Job: five of these rollers, in two staggered rows, bend a coiled 16 mm stainless tube straight as it is pushed into the seabed.

- The tube's centre line runs 48 mm from the roller's axis.
- Rollers in one row are 110 mm apart. The nearest in the other row is 55 mm along and 96 mm across.
- A composite bush, 22 × 25 × 25 mm, is pressed into the roller and turns on a fixed sleeve, wetted by the sea.
- Between the sleeve's collar and the side plate there are 26 mm.
- Load: up to 20 kN from the tube, in either direction of travel, at 20 to 50 mm/s.
- Silt, sea water, zinc anodes nearby.
- 30 a year.

A tube bent past yield tends to go oval, so it should lie in a groove and not on a flat rim. The groove has a radius of 8.2 mm, 0.2 more than the tube's, and its root lies 40 mm from the axis, which puts the tube on its line.

The outside is 92 mm. The rim then holds the tube to 6 mm of its 8 mm radius, while 18 mm stay free between neighbours in a row and silt can fall through. The width is 25 mm, the same as the bush, with half a millimetre to spare on each side.

Twenty kilonewtons on a narrow contact would mark soft stainless steel. I turn the roller from 420, heat-treat it to 32 HRC and then grind the bore to 24.92 mm, so that the bush presses in.

The model, in OpenSCAD:

```openscad
// Straightener roller.

$fn = 192;

ROD_D = 16;
GROOVE_R = 40;
STRAIGHTENER_D = 92;
STRAIGHTENER_W = 25;
STRAIGHTENER_BUSH = [22, 25];  // the sea lubricates it: 36 MPa of 100 while the rod yields
STRAIGHTENER_SEAT = STRAIGHTENER_BUSH[1] - 0.08;

half = STRAIGHTENER_W / 2;
seat = STRAIGHTENER_SEAT / 2;
rim = STRAIGHTENER_D / 2;
chamfer = 0.5;

// Half the section of the roller, through (r, z).
module section() {
    difference() {
        polygon([
            [seat + chamfer, -half],
            [rim - chamfer, -half],
            [rim, -half + chamfer],
            [rim, half - chamfer],
            [rim - chamfer, half],
            [seat + chamfer, half],
            [seat, half - chamfer],
            [seat, -half + chamfer]
        ]);
        translate([GROOVE_R + ROD_D / 2 + 0.2, 0])
            circle(r = ROD_D / 2 + 0.2);
    }
}

rotate_extrude()
    section();
```
